A 7 mm signal lead leaves a motor's encoder cap through a threaded M10 x 1 brass tube that stands 4 mm out of the cap's seat, the datum. A rubber insert sits on the tube's end. Its body is 8.9 mm across and 3.6 mm long when free, and a collar of 8 mm carries on outward round the lead. Your part screws onto the tube and squeezes that insert by 0.7 mm, so that it seals to IP65 and grips the lead.

The fitter should get the same squeeze every time without a torque wrench, starting by hand and finishing with a tool. The seat is a round spot face of 13 mm. The lead may be tugged with 50 N, and the cap gets to about 105 °C. We use 30,000 a year.

The squeeze should come from geometry, not from feel. So the nut runs down until its foot stops on the cap, and its inner cone then starts 6.9 mm above the seat. Between that and the tube's end 2.9 mm remain for a 3.6 mm insert, which is the 0.7 mm asked for. The cone narrows to an 8 mm mouth for the collar and presses the rubber inward onto the lead. Whether that grip holds 50 N is to be tested.

It is moulded in PBT-GF30 and then tapped M10 x 1 over 5 mm, so the thread can't bottom on the 4 mm tube. The tapping stops short of the cone, which keeps its moulded surface.

Outside, the nut is 12.6 mm across and 8.4 mm high. Forty-eight fine grooves give fingers a hold, and a hexagon 2.2 mm high on top takes an 11 mm spanner for the last turn. It measures 10.9 mm across flats at its foot and 10.82 mm at its top, as such a spanner is made for 11.0 mm at most. At 11.1 mm, a mere 0.1 mm over, it wouldn't surely take one, and a 12 mm spanner slips round its 11.9 mm corners.

The model, in CadQuery:

```python
"""Gland nut. Ribbed, with a thin hexagon on top. It stops on the cap at z = 0, when its cone has squeezed the seal onto the lead."""

import math

import cadquery as cq

CAP_DRAFT = 1
GLAND_NUT_D, GLAND_NUT_H, GLAND_HEX_H, GLAND_RIBS, GLAND_MOUTH_D = 12.6, 8.4, 2.2, 48, 8
GLAND_THREAD_D = 10
GLAND_PITCH = 1
GLAND_TAP_L = 5
GLAND_CONE_Z = 6.9
GLAND_CONE_H = 0.3
GLAND_CORE_D = GLAND_THREAD_D - GLAND_PITCH


def revolved(profile):
    """A solid of revolution about z through (radius, z)."""
    return cq.Workplane("XZ").polyline(profile).close().revolve(360, (0, 0), (0, 1))


tapped = True

r, core, mouth, ribbed = GLAND_NUT_D / 2, GLAND_CORE_D / 2, GLAND_MOUTH_D / 2, GLAND_NUT_H - GLAND_HEX_H
rib_inset = ribbed * math.tan(math.radians(CAP_DRAFT / 2))
hex_inset = GLAND_HEX_H * math.tan(math.radians(CAP_DRAFT))

# The grooves between the ribs are widest at the top and narrow downwards
part = (
    revolved([(0, 0), (r, 0), (r - rib_inset, ribbed), (0, ribbed)])
    .faces(">Z")
    .workplane(origin=(0, 0, ribbed))
    .polarArray(r, 0, 360, GLAND_RIBS)
    .polygon(4, 2 * (0.28 + math.sqrt(2) * rib_inset))
    .cutBlind(-ribbed, taper=CAP_DRAFT / 2)
)

hexagon = (
    cq.Workplane("XY", origin=(0, 0, ribbed))
    .transformed(rotate=(0, 0, -15))
    .polygon(6, 2 * (r - 0.85), circumscribed=True)  # 10.9 across flats at its foot, for an 11 mm spanner
    .extrude(GLAND_HEX_H, taper=CAP_DRAFT)
    .intersect(revolved([(0, ribbed), (r - 0.35, ribbed), (r - 0.35 - hex_inset, GLAND_NUT_H), (0, GLAND_NUT_H)]))
)
part = part.union(hexagon)

part = part.cut(revolved([(0, 0), (core, 0), (core - 0.07, GLAND_CONE_Z), (mouth, GLAND_CONE_Z + GLAND_CONE_H), (mouth - 0.02, GLAND_NUT_H), (0, GLAND_NUT_H)]))
if tapped:
    part = part.cut(cq.Workplane("XY").circle(GLAND_THREAD_D / 2).extrude(GLAND_TAP_L))

result = part
```
